- Trim for the top of a model wheelchair's backrest, seen from behind.
- Datum: the backrest's top edge, measuring down its flat rear face. The backrest is 122 wide.
- The backrest's cover is folded over onto this rear face and glued; its raw edge runs across 18 below the top. The trim must hide that edge.
- It may be fixed only to the folded cover, so within those 18 mm.
- A crossbar lies on the rear face from 48 down, and must stay clear.
- The trim should hang soft and match the upholstery, with no fixing in sight.
- No load beyond fingers. Indoors.
- 10 a year.

The trim has to hide both the cover's raw edge and its own glue joint. A single flat strip, glued along its upper part, could do that too, but its cut top edge would show on the rear face, so I fold a strip back on itself with the fold at the top.

The short leg is 12 mm and is glued to the folded cover, well inside its 18 mm. The long leg hangs 20 mm over it, so it covers the joint and passes the raw edge by 2 mm. That leaves 28 mm to the crossbar.

It is 1 mm leather to match the seat, 122 mm long like the backrest is wide. The inside radius of 1 mm lets the hide turn without a sharp crease and leaves 2 mm between the legs, so the long one hangs loose. The blank is a plain rectangle, cut on the laser and folded by hand. Folded dry and let go, the hide would spring open and lift the long leg off the raw edge, so it is folded damp round a 2 mm rod and clamped until it is dry. The hide must be vegetable-tanned for this; chrome-tanned leather, the usual kind for upholstery, hardly keeps such a fold.

The part in build123d (millimetres):

```python
"""Back flap. A strip folded back on itself about the y axis; the short leg is glued behind the backrest, the long one hangs over it.
Drawn lying down: +x is up, the backrest's top edge is at x = 2 and its rear face at z = 2."""

from build123d import *

BOX_W = 122
SIDE = BOX_W / 2
HIDE = 1
FLAP_DROP, FLAP_TUCK, FLAP_R = 20, 12, 1

outer = FLAP_R + HIDE
with BuildPart() as flap:
    with BuildSketch(Plane.XZ):
        Circle(outer)
        Circle(FLAP_R, mode=Mode.SUBTRACT)
        Rectangle(outer, 2 * outer, align=(Align.MAX, Align.CENTER), mode=Mode.SUBTRACT)
        with Locations((0, -outer)):
            Rectangle(FLAP_DROP - outer, HIDE, align=(Align.MAX, Align.MIN))
        with Locations((0, outer)):
            Rectangle(FLAP_TUCK - outer, HIDE, align=Align.MAX)
    extrude(amount=SIDE, both=True)

result = flap.part
```
